An operator cranks a small lift by handwheel, and this part takes the turning to a slip coupling set to 2.1 N m. Distances run from the inner face of the wheel's 3 mm web. The steel hub has a 10 H7 bore, 27 mm deep, with a keyway for a 3 x 3 x 16 key, and the web has a 4.5 mm hole on the axis for a retaining screw. A plain polymer bush for a 10 mm journal starts at 114.5 mm. The coupling's 10 mm bore runs from 303.9 to 320.9 mm, with an M5 set screw at 311.9 mm. The crank handle is 34 mm off the axis and reaches 64 mm in front of the datum. Chemical splashes are possible; 120 a year.

Bending governs here, not torque. At 2.1 N m the hand gives 2.1/0.034 = 62 N. At the handle's outer end that force acts 178.5 mm from the bush, which makes 11.1 N m. On a 10 mm shaft this is 113 MPa, comfortable for 304, while torsion adds only 11 MPa.

One diameter therefore serves wheel, bush and coupling. The shaft is cut from bar, faced and ground to size, with no shoulders. Its 320 mm length fills the coupling's bore to within a millimetre.

The keyway is 1.8 mm deep and centred 13 mm from the end, inside the hub. An M4 thread in the end face takes the screw that holds the wheel on. At 311.9 mm a flat 8 mm long and 0.5 mm deep meets the coupling's set screw, so the screw cannot raise a burr that would jam the bore. Flat and keyway face the same way and are milled in one clamping.

The part in CadQuery (millimetres):

```python
"""Wheel shaft. Along z from the handwheel's end; keyway and flat face +x."""

import cadquery as cq

COARSE = {3: 0.5, 4: 0.7, 5: 0.8, 6: 1, 8: 1.25}
LEAD_IN = 0.5
WHEEL_Y = -36
WHEEL_WEB = 3
SHAFT_D, KEY_W, KEY_L, KEY_DEPTH, KEY_AT, FLAT, FLAT_L = 10, 3, 16, 1.8, 13, 0.5, 8
BUSH_FLANGE = 1
COUPLING_L = 36
COUPLING_BORE_L = 16
COUPLING_SCREW = 8
GEAR_HOUSING_Y = 308
SHAFT_START = WHEEL_Y + WHEEL_WEB
COUPLING_Y = GEAR_HOUSING_Y - BUSH_FLANGE - 0.1
SHAFT_L = round(COUPLING_Y - COUPLING_L + COUPLING_BORE_L - SHAFT_START)
COUPLING_SCREW_YS = (COUPLING_Y - COUPLING_L + COUPLING_SCREW, COUPLING_Y - COUPLING_SCREW)


def tap(d, depth):
    """Blind tapped hole, drilled three pitches deeper than the thread."""
    pitch = COARSE[d]
    thread = cq.Workplane("XY").circle(d / 2).extrude(depth)
    core = cq.Workplane("XY").circle(round(d - pitch, 1) / 2).extrude(depth + 3 * pitch)
    return thread.union(core)


def screw_flat(z):
    return cq.Workplane("XY", origin=(SHAFT_D / 2 - FLAT, 0, z)).box(
        SHAFT_D, 2 * SHAFT_D, FLAT_L, centered=(False, True, True)
    )


shaft = cq.Workplane("XY").circle(SHAFT_D / 2).extrude(SHAFT_L).edges("%CIRCLE").chamfer(LEAD_IN)
keyway = (
    cq.Workplane("YZ", origin=(SHAFT_D / 2, 0, KEY_AT))
    .slot2D(KEY_L, KEY_W, 90)
    .extrude(-KEY_DEPTH)
)
shaft = (
    shaft.cut(keyway)
    .cut(screw_flat(COUPLING_SCREW_YS[0] - SHAFT_START))
    .cut(tap(4, 9))
)

result = shaft
```
